Between a prosthetic hand's flat base and its finger stands this support. Datum: the finger's root axis A at mid-width, x ahead, z up, mm. The base's face is upright, 30° off A's direction, and meets the mid-plane at x -26; M3 screws come through it 14 mm to one side and 11.5 mm to the other of that line, at z -36.7 and -19.2. On the mid-plane a key on the base, 6.4 mm wide and 3 mm high with its top at z -14.5, reaches forward to x -19.5 and locates this support sideways. At A an M3 screw holds a 4.9 mm sleeve, 21.8 mm long, on which a hub turns, 17.6 mm wide and 6.8 mm in radius toward this support. A steel drive 6.2 mm wide goes in from above and reaches from A to a 4 × 16 mm fulcrum pin at x -14.5, z -43, from which its lever swings back through the base. A palm pad, 21.2 mm wide inside, hangs on a 3 mm screw at x -6.5, z -11.3 and on two hooks at z -50. A hard pull loads the drive with 290 N, mostly upward. Twenty a year.

The shape is a wedge that turns the finger 30° on its base, with a leaning neck that ends in two ears at A. Such a body is cheap only as a print. PETG with six walls suffices, since the steel drive keeps its own forces; what is left bears at most on 2 × 4.7 mm of the fulcrum pin, 290 / 38 = 7.6 MPa.

A slot 6.6 mm wide, open at the top and back, lets the drive in from above. Its top also takes the base's key, with 0.1 mm at each side. Below the lever a 1.2 mm skirt closes it. The ears stand 18 mm apart, and recesses for screw head and nut let the screw clamp the sleeve while the hub stays free.

Beside the neck the width steps down to 21 mm for the pad's ears, and two mortises take its hooks. Four inserts face the base, and a thin flange carries the far pair. It is printed with that face down, so fork and slot lean 30° from upright. Ears and fulcrum hole are reamed.

The part in FreeCAD (millimetres):

```python
"""Palm support."""

import FreeCAD as App
import Part
from FreeCAD import Vector
from math import acos, atan2, cos, degrees, dist, radians, sin, tan


def polar(r, angle, at=(0, 0)):
    return at[0] + r * cos(radians(angle)), at[1] + r * sin(radians(angle))


def bearing(a, b):
    return degrees(atan2(b[1] - a[1], b[0] - a[0]))


GAP = 0.2  # between printed faces that slide
PIVOT_HOLE = 3.2
HEAD_BORE, HEAD_DEPTH = 6.2, 1.6  # ISO 7380 M3 head
NUT_POCKET = 5.6
M3_INSERT = 4
PIN_GRIP = 0.02
KNOCK_OUT = 1.8
BORE = 5
LEAD = 0.4  # lead-in and edge chamfers
SHEET, THIN_SHEET, SHEET_GAP = 3, 1.5, 0.1  # the drive is stainless plates, a thick one between two thin ones
CORE_W = SHEET + 2 * (SHEET_GAP + THIN_SHEET)
FINGER_YAW, FINGER_Y, FINGER_OUT, FINGER_Z = 30, 5, 26, 46.7
ROOT_SWING = 70.5  # from the open stop until the tip meets the palm
NECK_L, NECK_LEAN, NECK_R = 13, 30, 5.4
PIVOT_A = (0, 0)
PIVOT_D = polar(6, 40)  # root of the inner link
PIVOT_E = polar(NECK_L, 270 - NECK_LEAN)
NECK_FRONT = [polar(s, 270 - NECK_LEAN, polar(NECK_R, -NECK_LEAN)) for s in (0, NECK_L - 1)]
NECK_BACK = polar(NECK_R, 180 - NECK_LEAN)
PALM_W, KEEL_W, FORK_W, FORK_BACK = 25, 21, 18, -4.4
PALM_BACK, PALM_BOTTOM, PALM_EAR_R = -12.6, -55, 5.5
PALM_NIB = (-12.6, -8.8)
NIB_R = 1.9
GROOVE_R = 0.7
NECK_GROOVES, NECK_PITCH = 3, 3
SUPPORT_Z, SUPPORT_Y, SHOULDER_R = (-50, -14.5), (-20, 20), 5
KEEL = [(-3.2, -14.2), (-4.9, -19), (-7, -24), (-9.1, -46.5), (PALM_BACK, -49)]  # front of the neck's gusset
SUPPORT_SCREWS, SUPPORT_FLANGE = [(y, z) for y in (-9, 16.5) for z in (10, 27.5)], 6.5
HOOK_Y, HOOK_W, HOOK_T, HOOK_REACH, HOOK_UP = 7.5, 4, 2.5, 5, 3  # two hooks hold the pad's lower end
SKIRT = 1.2
SKIRT_LOW = -56.5  # the skirt's lowest corner is cut off level
CRANK_PIN = polar(9, 188)
FULCRUM, FULCRUM_D, FULCRUM_L = (-14.5, -43), 4, 16
LEVER_TILT, LEVER_PIN = 31.5, polar(11.5, 143.5)  # the lever's droop when open, and its pin for the push links, from the fulcrum
LEVER_R, LEVER_L = 4, 32
PRONG_TOP = 5.8
ANCHOR_SET = 0.2  # at E the anchor plates stand forward of their hole, clear of the push links
ANCHOR = [(PIVOT_D, 2.8), (PIVOT_A, 4), (polar(ANCHOR_SET, -NECK_LEAN, PIVOT_E), 2.7), ((-11, -24), 2.5), ((-12.6, -35), 2.4), (FULCRUM, LEVER_R)]  # centres and radii
CABLE_X = -12
RESERVE = 2.3
BRACKET_W = 13
HUB_STEPS = [(8.5, 16), (6.2, FORK_W - 2 * GAP)]  # radius, width
HUB_CORE = 6.8
FINGER_ON_BASE = (App.Placement(Vector(0, FINGER_Y, FINGER_Z), App.Rotation(Vector(0, 0, 1), -FINGER_YAW))
                  * App.Placement(Vector(FINGER_OUT, 0, 0), App.Rotation()))
PLATE_FACE = FINGER_ON_BASE.inverse()  # the front plate's face, seen from the finger; its normal is the local x


def outline(*points):
    """A polygon through the points, in the XZ plane."""
    return Part.Face(Part.makePolygon([Vector(x, 0, z) for x, z in points + points[:1]]))


def area(across, up):
    """A rectangle between two spans, in the XZ plane."""
    (left, right), (low, high) = sorted(across), sorted(up)
    return outline((left, low), (right, low), (right, high), (left, high))


def disc(centre, r):
    """A round face in the XZ plane."""
    return Part.Face(Part.Wire(Part.makeCircle(r, Vector(centre[0], 0, centre[1]), Vector(0, 1, 0))))


def strip(*rounds):
    """Circles, each a centre and a radius, and the tangents from one to the next."""
    faces = [disc(centre, r) for centre, r in rounds]
    for (a, ra), (b, rb) in zip(rounds, rounds[1:]):
        way, lean = bearing(a, b), degrees(acos((ra - rb) / dist(a, b)))
        faces.append(outline(polar(ra, way - lean, a), polar(rb, way - lean, b), polar(rb, way + lean, b), polar(ra, way + lean, a)))
    return faces


def slab(faces, half, y=0):
    """The side profiles joined into one body, which reaches half its width each way from y."""
    solids = [f.translated(Vector(0, y - half, 0)).extrude(Vector(0, 2 * half, 0)) for f in faces]
    body = solids[0]
    for solid in solids[1:]:
        body = body.fuse(solid)
    return body.removeSplitter()


def plate_block(across, thick):
    """A block with rounded corners on the front plate's face."""
    low, high = [z + FINGER_Z for z in SUPPORT_Z]
    block = Part.makeBox(thick, across[1] - across[0], high - low, Vector(0, across[0], low))
    block = block.makeFillet(3, [e for e in block.Edges if e.BoundBox.XLength > thick / 2])
    return block.transformed(PLATE_FACE.toMatrix())


def drilled(at, way, d, depth, mouth=0, mouth_depth=0):
    """A cutter for a hole, with a conical mouth or a counterbore."""
    r, rim = d / 2, (mouth or d + 2 * LEAD) / 2
    hole = Part.makeCylinder(r, depth, at, way)
    if mouth_depth:
        return hole.fuse(Part.makeCylinder(rim, mouth_depth, at, way))
    return hole.fuse(Part.makeCone(rim, r, rim - r, at, way))


def turned_by(point, angle, at=(0, 0)):
    return polar(point[1], angle + 90, polar(point[0], angle, at))


def drive(root):
    """How far the lever has risen when the root has turned so far."""
    k, arm = turned_by(CRANK_PIN, -root), dist((0, 0), LEVER_PIN)
    span = dist(FULCRUM, k)
    way = bearing(FULCRUM, k) + degrees(acos((arm**2 + span**2 - PUSH_L**2) / (2 * arm * span)))
    return bearing(FULCRUM, PUSH_FOOT) - way


PUSH_FOOT = turned_by(LEVER_PIN, LEVER_TILT, FULCRUM)
PUSH_L = dist(PUSH_FOOT, CRANK_PIN)
LEVER_SWING = drive(ROOT_SWING)
LEVER_REACH = FULCRUM[0] + FINGER_OUT - CABLE_X / cos(radians(FINGER_YAW))
STROKE = LEVER_REACH * (tan(radians(LEVER_TILT)) + tan(radians(LEVER_SWING - LEVER_TILT)))
BAR_PIN = (FULCRUM[0] - LEVER_REACH, FULCRUM[1] - LEVER_REACH * tan(radians(LEVER_TILT)))


def lever_way(grow=0):
    """What the lever sweeps behind its fulcrum."""
    low = polar(LEVER_R + GAP + grow, LEVER_TILT - 90, FULCRUM)
    far, top = polar(-LEVER_L, LEVER_TILT, low), BAR_PIN[1] + STROKE + RESERVE + PRONG_TOP
    return outline(low, far, (far[0], top), (low[0], top))


def palm_ear(grow=0):
    """The top of the palm pad's side."""
    return [disc(PIVOT_E, PALM_EAR_R + grow),
            disc(PALM_NIB, NIB_R + grow),
            outline(polar(PALM_EAR_R + grow, 100, PIVOT_E), polar(NIB_R + grow, 100, PALM_NIB), polar(NIB_R + grow, 210, PALM_NIB),
                    (PALM_BACK, SUPPORT_Z[1] + 1.5), PIVOT_E)]


def pad_side():
    """The pad's side below its ear, with a round shoulder at the back."""
    centre = (PALM_BACK - SHOULDER_R, SUPPORT_Z[1] - SHOULDER_R)
    top = PIVOT_E[1] + GROOVE_R
    points = [(PALM_BACK, centre[1]), (PALM_BACK, PALM_BOTTOM), (NECK_R, PALM_BOTTOM), (NECK_R, top), (PIVOT_E[0], top),
              (PIVOT_E[0], PALM_NIB[1]), (centre[0], PALM_NIB[1]), (centre[0], SUPPORT_Z[1])]
    points = [Vector(x, 0, z) for x, z in points]
    x, z = polar(SHOULDER_R, 45, centre)
    edges = [Part.LineSegment(a, b).toShape() for a, b in zip(points, points[1:])]
    edges.append(Part.Arc(points[-1], Vector(x, 0, z), points[0]).toShape())
    return Part.Face(Part.Wire(edges))


neck_foot = polar((NECK_BACK[1] - SUPPORT_Z[1] + 1) / cos(radians(NECK_LEAN)), 270 - NECK_LEAN, NECK_BACK)
grooves = [polar(NECK_PITCH * (k + 1), 270 - NECK_LEAN, NECK_FRONT[0]) for k in range(NECK_GROOVES)]

# wedge
wedge = plate_block(SUPPORT_Y, FINGER_OUT)
wedge = wedge.common(Part.makeBox(100, 100, 100, Vector(PALM_BACK - 100, PALM_W / 2 - 100, -100)))

# flange for the far screws
flange = plate_block((0, SUPPORT_Y[1]), SUPPORT_FLANGE)

# skirt under the lever
skirt = slab([lever_way(SKIRT)], CORE_W / 2)
skirt = skirt.common(Part.makeBox(100, 200, 200, Vector(0, -100, -100)).transformed(PLATE_FACE.toMatrix()))
lowest = min([e for e in skirt.Edges if abs(e.CenterOfMass.y) < 1], key=lambda e: e.CenterOfMass.z)
skirt = skirt.makeChamfer(SKIRT / 2, [lowest])
skirt = skirt.common(Part.makeBox(100, 100, 100, Vector(-100, -50, SKIRT_LOW)))

# neck, and its gusset inside the pad
neck = slab([disc(PIVOT_A, NECK_R),
             outline(*NECK_FRONT, *KEEL, (neck_foot[0], KEEL[-1][1]), neck_foot, NECK_BACK)], PALM_W / 2)

support = wedge.fuse(flange).removeSplitter()
support = support.fuse(skirt).removeSplitter()
support = support.fuse(neck).removeSplitter()

for s in (-1, 1):  # steps for the pad's ears
    support = support.cut(slab([pad_side()] + palm_ear(GAP), PALM_W / 2, s * (KEEL_W + PALM_W) / 2))

# fork round the bracket's hub; each of its steps ends at a groove
for r, wide, (x, z) in ((HUB_STEPS[0][0], BRACKET_W + 2 * GAP, grooves[2]), (HUB_CORE, FORK_W, grooves[1])):
    support = support.cut(slab([disc(PIVOT_A, r + 0.3), area((x - LEAD, NECK_R), (z, 0))], wide / 2))

# blunt edge behind the fork
support = support.cut(slab([area((PALM_BACK, 0), (FORK_BACK, 0))], BRACKET_W / 2 + GAP))

# grip grooves
for groove in grooves:
    support = support.cut(slab([disc(groove, GROOVE_R)], PALM_W))

# slot for the drive, which goes in from above
foot = FULCRUM[1] - LEVER_R - 1.5 * GAP
slot = strip(*[(centre, r + 1.5 * GAP) for centre, r in ANCHOR[1:]])
slot.append(outline(*[centre for centre, _ in ANCHOR[1:]], (FULCRUM[0], foot), (-2 * FINGER_OUT, foot), (-2 * FINGER_OUT, 0)))
support = support.cut(slab(slot, CORE_W / 2 + GAP))
support = support.cut(slab([lever_way()], SHEET / 2 + 2 * GAP))
support = support.removeSplitter()

# pivot screw, with its head and nut
Y = Vector(0, 1, 0)
support = support.cut(drilled(Vector(PIVOT_A[0], -PALM_W / 2, PIVOT_A[1]), Y, BORE, PALM_W, HEAD_BORE, HEAD_DEPTH))
nut = outline(*[polar(NUT_POCKET / 2 / cos(radians(30)), 60 * k, PIVOT_A) for k in range(6)])
support = support.cut(slab([nut], HEAD_DEPTH / 2, (PALM_W - HEAD_DEPTH) / 2))

support = support.cut(drilled(Vector(PIVOT_E[0], -KEEL_W / 2, PIVOT_E[1]), Y, PIVOT_HOLE, KEEL_W))

# fulcrum pin, and the hole to knock it out
support = support.cut(drilled(Vector(FULCRUM[0], PALM_W / 2, FULCRUM[1]), -Y, FULCRUM_D - PIN_GRIP, (PALM_W + FULCRUM_L) / 2))
support = support.cut(drilled(Vector(FULCRUM[0], -FULCRUM_L / 2, FULCRUM[1]), -Y, KNOCK_OUT, PALM_W, FULCRUM_D - PIN_GRIP))

# mortises for the pad's hooks
mortise = area((PALM_BACK - HOOK_REACH - GAP, PALM_BACK - HOOK_REACH + HOOK_T), (SUPPORT_Z[0], SUPPORT_Z[0] + HOOK_UP + 0.5))
for y in (-HOOK_Y, HOOK_Y):
    support = support.cut(slab([mortise], HOOK_W / 2 + GAP, y))

# inserts for the support's screws
inward = PLATE_FACE.Rotation.multVec(Vector(1, 0, 0))
for y, z in SUPPORT_SCREWS:
    support = support.cut(drilled(PLATE_FACE.multVec(Vector(0, y, z)), inward, M3_INSERT, 5))

result = support.removeSplitter()
Part.show(result)
```
